One gearmotor drives both forks of a crane's carriage, and this shaft takes its torque to the front fork and to a coupling for the rear one. Along the shaft, from the carriage's middle toward the front: coupling hub from -25 to 20 mm, gearmotor's hollow shaft from 34 to 171, bearings from 195 to 231 and 320 to 356, and between them a pinion whose hub centres on 281.5. All have 25 mm bores, and the driven hubs have 8 mm keyways. The pinion's teeth, on a 100 mm pitch circle, centre on 275, and near full reach one gear alone takes their load. A slip coupling caps the torque at 220 N m, all of which reaches one side if a fork jams. The 30 kg gearmotor rides on the shaft, held by an arm 165 mm long at 176 mm; its centre of mass lies about 150 mm from the shaft, on the side away from the arm. The yearly need is 120.

Since every bore is 25 mm, a plain shaft without shoulders lets each hub slide on from an end. I face C45 bar to 385 mm, grind it to 24.99 and cut three keyways in line, so that one setting does them all.

The keyways are 4 deep and leave a 21 mm core. There 220 N m gives 16T/πd³ = 121 MPa, where C45 yields in shear at about 175.

The gearmotor's overhang of 30 x 9.81 x 0.15 = 44 N m hangs on the arm too. At the inner bearing, the gearmotor's weight and its arm's pull of (220 + 44) / 0.165 = 1.6 kN add about 89 N m of bending. That is 58 MPa on the full diameter.

The pinion bends the shaft more. If the front fork jams near full reach, one gear pushes its teeth with 220 / 0.05 / cos 20° = 4.68 kN, midway between bearings 125 mm apart: 146 N m. Half of the 89 can add to that, which makes 191 N m, or 210 MPa on the 21 mm core. With the 121 MPa of shear it comes to √(210² + 3 x 121²) = 297 MPa, where C45 yields at about 305. So it holds, but only just, on a core that leaves out the metal beside the keyway.

The gearmotor's keyway is 80 long, as it always passes the whole torque. The pinion's and the coupling's are 36 long. If one fork jams, its key presses the shaft with 17.6 kN / (28 x 4) = 157 MPa.

The part in CadQuery (millimetres):

```python
"""Cross shaft."""

import cadquery as cq

SLIP = 0.03
ARM_T = 12
ARM_OUT = 48
FORK_KEY = (8, 7, 4, 3.3)
FORK_DRIVE = dict(bore=25, key=FORK_KEY, width=120)
FORK_Y = 275
BASE_GAP = 65
BASE_T = 12
BASE_FACE = BASE_GAP / 2 + BASE_T
PINION_ENDS = (-11.5, 24.5)
CROSS_SHAFT_D, CROSS_SHAFT_END = FORK_DRIVE["bore"], 360
COUPLING_L = 166
COUPLING_HUB_L = 45
COUPLING_Y = 63
FORK_DRIVE_Y = -FORK_Y + BASE_FACE + ARM_OUT + ARM_T
SHORT_KEY_L, LONG_KEY_L = 36, 80

hub = -COUPLING_Y + (COUPLING_L - COUPLING_HUB_L) / 2
start = hub - COUPLING_HUB_L / 2
edge = 1
d = CROSS_SHAFT_D
key = FORK_DRIVE["key"]
keyways = [
    (FORK_Y + sum(PINION_ENDS) / 2, SHORT_KEY_L),
    (hub, SHORT_KEY_L),
    (-FORK_DRIVE_Y - FORK_DRIVE["width"] / 2, LONG_KEY_L),
]

# The shaft, with a lead-in on each end
shaft = (
    cq.Workplane("XY", origin=(0, 0, start))
    .circle((d - SLIP / 3) / 2)
    .extrude(CROSS_SHAFT_END - start)
    .faces("<Z or >Z")
    .edges()
    .chamfer(edge)
)

# Keyways
for z, length in keyways:
    shaft = shaft.cut(
        cq.Workplane("YZ", origin=(d / 2 - key[2], 0, z))
        .slot2D(length, key[0], 90)
        .extrude(key[1])
    )

result = shaft
```
